With a furnace tube pumped down, the air outside pushes the steel end fittings toward each other, on to the ends of the quartz. This part goes between quartz and steel at each end.

- Tube: 50 mm outside, 44 mm bore, flat fire-polished end.
- Fitting: a round pocket of 53.7 mm, whose flat floor has a 44 mm bore in it. The tube's end stands 1.5 mm off the floor. The pocket's straight wall is 5 mm deep; beyond it comes an O-ring, which must not be touched.
- Steel must reach neither the tube's end nor its outer edge.
- At the loading end boats and 40 mm plugs slide through, so the 44 mm passage stays open.
- Load: 1 bar on the 50 mm circle.
- Argon, nitrogen, oxygen and vacuum to 0.05 mbar; at most 150 °C.
- Two per furnace, 600 a year.

Quartz chips where steel presses on its edge, so the tube's end sits in a soft cup. I turn it from PTFE, which stands 150 °C and all three gases.

The floor is 1.5 mm thick and fills the space between tube and fitting. One bar on a 50 mm circle is 0.1 × π/4 × 50² = 196 N. It is spread over the tube's end, π/4 × (50² − 44²) = 443 mm², so the PTFE sees about 0.44 MPa.

A rim rises 2.5 mm above the floor and surrounds the outer edge. Its 50.6 mm bore leaves 0.3 mm round the tube. If the tube shifts sideways it meets 1 mm of PTFE before any steel.

The outside is 52.6 mm, which looks loose in the cold pocket. From 20 to 150 °C PTFE grows by about 1.75%, which makes the cup 53.5 mm, while the steel pocket reaches only 53.8 mm, so the cup is still free. An outside of 53.5 mm would be an easy fit only while cold: hot, it would come to 54.4 mm, jam and be squeezed by 0.6 mm. It could stay that much smaller once cold, which would take up all its play on the tube. At 4 mm overall the cup ends 1 mm inside the pocket's straight wall, away from the O-ring. Its 44 mm hole matches the tube's bore. While cold the cup can hang 0.3 mm low on the tube; boats and plugs then bridge a dip 1.5 mm long and meet no ledge, and a 40 mm plug still has 3.7 mm above it.

The part in CadQuery (millimetres):

```python
"""End cushion."""

import cadquery as cq

TUBE_D = 50
TUBE_WALL = 3
CUSHION_D, CUSHION_BORE, CUSHION_T, CUSHION_H = 52.6, 50.6, 1.5, 4  # the outside leaves room for PTFE to grow at 150 C


result = (
    cq.Workplane("XY")
    .circle(CUSHION_D / 2)
    .circle(TUBE_D / 2 - TUBE_WALL)
    .extrude(CUSHION_H)
    .cut(
        cq.Workplane("XY", origin=(0, 0, CUSHION_T))
        .circle(CUSHION_BORE / 2)
        .extrude(CUSHION_H - CUSHION_T)
    )
)
```
